- Keeps spilt drinks out of a robot's electronics bay, between a steel top plate and a removable lid.
- Datum: centre of the plate's opening, 336 x 280 mm with 12 mm corner radii.
- The lid is thin formed plastic, 1.6 mm, with a flat flange that reaches 12 mm beyond the opening on every side.
- Eight M4 screws press the lid down: at (±120, ±146), (0, ±146) and (±174, 0).
- The lid comes off for service and must seal again.
- Splashes only, no standing water. 400 a year.

The flange is thin plastic held by screws up to about 156 mm apart, so it can't press hard between them. A soft foam closes at low force and follows a flange that isn't quite flat; solid rubber would bow the lid. The foam must be closed-cell: an open-cell one, squeezed by only a third, lets drink soak through.

The seal covers the whole flange: 360 x 304 mm outside, with the plate's opening cut out, which leaves a strip 12 mm wide. The screws run down the middle of it through 4.5 mm holes, with 3.75 mm of foam on each side, so the holes don't break the strip. Drink can still creep under a screw's head and down its thread, because the plate is tapped right through into the bay. Medium-strength thread locker shuts that way. It goes into the plate's threads, not on the lid, whose plastic it can crack, and is renewed each time the lid has been off.

It is 1.5 mm thick, meant to be squeezed by a third to 1 mm. That takes up unevenness without flattening the foam for good. But nothing in the joint stops the screws at 1 mm: driven tight, they crush the foam and bow the flange. So each screw is turned only three quarters of a turn after its head touches the lid, which at M4's pitch of 0.7 mm is about 0.5 mm, and the thread locker holds it there. This limit goes into the assembly and the service instructions, since the screws are set anew each time the lid has been off. A steel-rule die cuts outline, opening and holes in one stroke, so they always match.

The model, in CadQuery, has the seal's shape, and its notes call for closed-cell foam, the thread locker and the three-quarter-turn limit on the screws:

```python
"""Lid seal of closed-cell foam, drawn before it is squeezed. z = 0 is its underside, which lies on the top plate."""

import cadquery as cq

CLEAR = {3: 3.4, 4: 4.5, 5: 5.5, 6: 6.6, 8: 9}  # ISO 273, medium


def four(x, y, at=(0, 0)):
    return [(at[0] + i * x, at[1] + k * y) for i in (-1, 1) for k in (-1, 1)]


def pair(x, y):
    return [(x, -y), (x, y)]


TOP_WINDOW = (336, 280, 12)  # the plate's opening: length, width, corner radius
LID_FLANGE = 12
# Medium-strength thread locker goes into the plate's threads. Each screw stops three quarters of a turn after its head touches the lid.
LID_SCREWS = [*four(120, 146), *pair(0, 146), (-174, 0), (174, 0)]
SEAL_T = 1.5  # the screws squeeze it to 1

LID = (TOP_WINDOW[0] + 2 * LID_FLANGE, TOP_WINDOW[1] + 2 * LID_FLANGE)

window = (
    cq.Workplane("XY")
    .rect(TOP_WINDOW[0], TOP_WINDOW[1])
    .extrude(SEAL_T)
    .edges("|Z")
    .fillet(TOP_WINDOW[2])
)

seal = (
    cq.Workplane("XY")
    .rect(*LID)
    .extrude(SEAL_T)
    .cut(window)
    .faces(">Z")
    .workplane(origin=(0, 0, 0))
    .pushPoints(LID_SCREWS)
    .hole(CLEAR[4])
)

result = seal
```
